- Keeps wash water out of the joint between a drone's removable nose and the body behind it.
- Datum: deck surface, on the centre line. Both faces follow one outline, given as half width at height: 52 to 11.5; 73.5 from 49.5 to 125.5; 72 at 132.5; 66 at 137.5; 42 at 140.5, closed across the top.
- Below, the nose ends 1 mm above the deck, and the rear face runs down to the deck. A separate strip of the same foam, 4 mm wide and 1.5 mm thick, fills the gap under each side of the nose, from the nose's rear face forward.
- The faces stand 1 mm apart once the nose is screwed on.
- Above 118 mm the rear face is a 1.5 mm shell edge with a bulkhead 0.3 mm inside it. That gap must be covered too.
- Screw tabs stand inside the joint, with outer faces at ±69.25 mm.
- The nose comes off for service. One per aircraft, 100 a year.

The joint closes face to face, so a flat gasket is enough. I cut it by laser from 1.5 mm self-adhesive closed-cell foam. In the 1 mm gap it is squeezed by a third, which takes up the unevenness of large plastic shells with little force on the screws. Closed cells do not soak up water.

The band is 4 mm wide. That ends at 69.5 mm on the straight sides, just clear of the screw tabs. At the top it spans the 1.5 mm shell edge and the 0.3 mm gap, and still has about 2 mm on the bulkhead, so it seals that joint as well. On the shoulders, between 132.5 and 137.5 mm, shell edge and gap take 2.5 mm of the band, and 1.5 mm is left.

It is an open arch, 147 mm wide and 141 mm high, with feet that run 1.5 mm below the nose. It sticks to the nose and comes away with it.

The feet need that length. The strip under the nose starts only at the nose's rear face, so feet that ended with the nose would leave a hole 1 mm square open under each and let water in. At 1.5 mm longer they reach the deck, are squeezed onto it by 0.5 mm, and cover the strip's end.

The model, in CadQuery:

```python
"""Nose seal, drawn flat: x runs across the aircraft, y up from 19.5 mm below the deck surface, z through the foam."""

import cadquery as cq

SEAL_T, SEAL_GAP, SEAL_W = 1.5, 1, 4  # closed-cell foam, squeezed by a third
BEAM_H = 36
PLATE_T = 1.5
DECK_HALF = 52
DECK_Z = BEAM_H / 2 + PLATE_T
SKIN = [(-19, 161, 44, 157, 49, -158), (20, 163, 44, 156, 52, -158), (31, 164, 43, 153, 52, -158), (69, 166, 42, 127, 73.5, -158),
        (145, 169, 41, 129, 73.5, -158), (152, 166, 41, 128, 72, -158), (157, 140, 38, 119, 66, -156), (160, 117, 32, 104, 42, -148)]
FAR = 400

SEAL_FOOT = DECK_Z + SEAL_GAP - SEAL_T  # below the nose by the strip's thickness, and so squeezed onto the deck


def seam_section(inset=0):
    """Across the body at the nose's seam, from under the deck up: (y, z)."""
    half = [(DECK_HALF, 0), *((row[4], row[0]) for row in SKIN[2:])]
    section = cq.Workplane("XY").polyline([*half, *[(-y, z) for y, z in reversed(half)]]).close()
    if inset:
        section = section.offset2D(-inset, "intersection")
    return section


def seam_band(thickness):
    """The seal: the nose's rim, with feet that run on to the deck."""
    outside = seam_section().extrude(thickness)
    inside = seam_section(SEAL_W).extrude(thickness)
    below = cq.Workplane("XY").rect(FAR, 2 * SEAL_FOOT).extrude(thickness)
    return outside.cut(inside).cut(below)


result = seam_band(SEAL_T)
```
